- The handle by which a person leads a robot's hand while teaching it; 10 a year.
- It fits over a plastic tongue that points outward from the robot's hand: 28 mm wide, 34 mm high along the tool's axis, 16 mm long, corner radius 4. Datum: the shoulder at the tongue's root, on the tongue's middle.
- The tongue has a 2.3 mm pilot hole for a 2.9 mm tapping screw, 8 mm from the shoulder, in the face away from the tool.
- Two push buttons, one per side, 38 mm from the shoulder and 5 mm off the middle, away from the tool. Barrel 12 mm, 7 mm deep; rim 14 mm.
- Their thin leads come out of the tongue's end.
- The tool's body begins 46 mm from the middle.
- Load: a hand's push or pull of 100 N at the outer end.

A hand needs something to close round, with both buttons under thumb and finger. The head is a block of 64 × 48 × 40 mm. Its corners are rounded by 9 mm and its rim toward the tool by 7 mm.

Rounded outside and hollow inside, at ten a year, it suits PA12 printed from powder and tumbled smooth.

The hollow continues the tongue's section to 8 mm from the outer end, so the leads reach the buttons without a drilled channel. It has 0.25 mm of play on three sides of the tongue and rests on the fourth.

The tongue takes bending, and one screw only keeps the head on. At a 100 N pull the screw bears on the 3 mm wall with 100 / (2.9 × 3) = 11 MPa. The side walls are 9.75 mm thick, more than the 7 mm barrels need, and their 12.2 mm holes leave the button's rim a seat.

The part in CadQuery (millimetres):

```python
"""Grip head. x points outward from the tool's axis and z toward the tool; the brief's datum is at (54, 0, 77)."""

import cadquery as cq

GRIP_WIDTH = 34
GRIP_SPAN = (58, 96)
GRIP_ROOT = 54
GRIP_HEAD = (64, 48, 40)
GRIP_BUTTON = 14
GRIP_BUTTON_SPOT = (92, 72)
GRIP_PLAY, GRIP_HEAD_SCREW = 0.25, (62, 0)

(length, width, height), (low, high) = GRIP_HEAD, GRIP_SPAN

pocket = (
    cq.Workplane("YZ", origin=(GRIP_ROOT, 0, (low + high + GRIP_PLAY) / 2))
    .rect(GRIP_WIDTH - 6 + 2 * GRIP_PLAY, high - low - 4 + GRIP_PLAY)
    .extrude(length - 8)
    .edges("|X")
    .fillet(4)
)
screw_hole = (
    cq.Workplane("XY", origin=(*GRIP_HEAD_SCREW, (low + high - height) / 2))
    .circle(3.2 / 2)
    .extrude(4)
)
button_hole = (
    cq.Workplane("XZ", origin=(GRIP_BUTTON_SPOT[0], 0, GRIP_BUTTON_SPOT[1]))
    .circle(GRIP_BUTTON / 2 - 0.9)
    .extrude(width, both=True)
)

head = (
    cq.Workplane("XY", origin=(GRIP_ROOT + length / 2, 0, (low + high) / 2))
    .box(length, width, height)
    .edges("|Z")
    .fillet(9)
    .faces(">Z")
    .edges()
    .fillet(7)
    .cut(pocket)
    .cut(screw_hole)
    .cut(button_hole)
)

result = head
```
